A power transistor in a fanless mains supply loses 1.2 W, and this part must keep its mounting face within about 30 K of the air inside, which rises parallel to the upright circuit board. The transistor has an insulated body 10.2 mm wide and an M3 hole 18 mm out from the board; two solderable supports have 2.6 mm holes 7.5 mm out from the board and 13 mm either side of the transistor's centre line. Within 30 mm of the board there is room for 18.8 mm below that line and 19.5 mm above it, a live capacitor stands 20 mm in front of the mounting face, live metal and tracks need 2.5 mm of clearance, and the volume is 100,000 a year.

The transistor needs surface in moving air. I bend 2 mm aluminium into an angle 35 mm long, with its length upright so that air rises along both legs. At 100,000 a year a progressive die pierces, blanks and bends it in one pass. Black anodising helps it radiate.

The leg with the transistor reaches from 3 to 28 mm off the board, clear of the tracks. Alone it has about 20 cm² and would run some 44 K above the air. A 17 mm flange brings the surface to 30 cm². At an estimated 24 K/W, 1.2 W then gives 29 K, still to be tested. The flange ends 5 mm short of the capacitor.

Even if all the heat ran 20 mm along the sheet, the drop would be 1.2 × 0.02 / (220 × 0.035 × 0.002) = 1.6 K, so the flange does its share. A 3.2 mm hole takes the transistor's screw, two of 2.6 mm the supports' rivets.

CAD program (build123d, mm):

```python
"""Switch sink."""

from build123d import *

SINK_T, SINK_W, SINK_H, SINK_GAP, SINK_HOLE = 2, 35, 28, 3, 3.2
SWITCH_FLANGE = 17
TAB_PITCH = 26
RIVET_H = 7.5
RIVET_HOLE = 2.6
DEVICE_H = 18


def row(count, pitch, centre=0):
    return [centre + (n - (count - 1) / 2) * pitch for n in range(count)]


def across(y):
    """The plane (x, z) at depth y, facing the front."""
    return Plane.XZ.offset(-y)


flange = SWITCH_FLANGE

with BuildPart() as sink:
    with BuildSketch():
        with BuildLine():
            FilletPolyline((SINK_GAP, SINK_T / 2), (SINK_H - SINK_T / 2, SINK_T / 2), (SINK_H - SINK_T / 2, SINK_T - flange), radius=1.5 * SINK_T)
        trace(line_width=SINK_T)
    extrude(amount=SINK_W / 2, both=True)
    with Locations(across(0)):
        with Locations((DEVICE_H, 0)):
            Hole(SINK_HOLE / 2)
        with Locations([(RIVET_H, z) for z in row(2, TAB_PITCH)]):
            Hole(RIVET_HOLE / 2)

result = sink.part
```
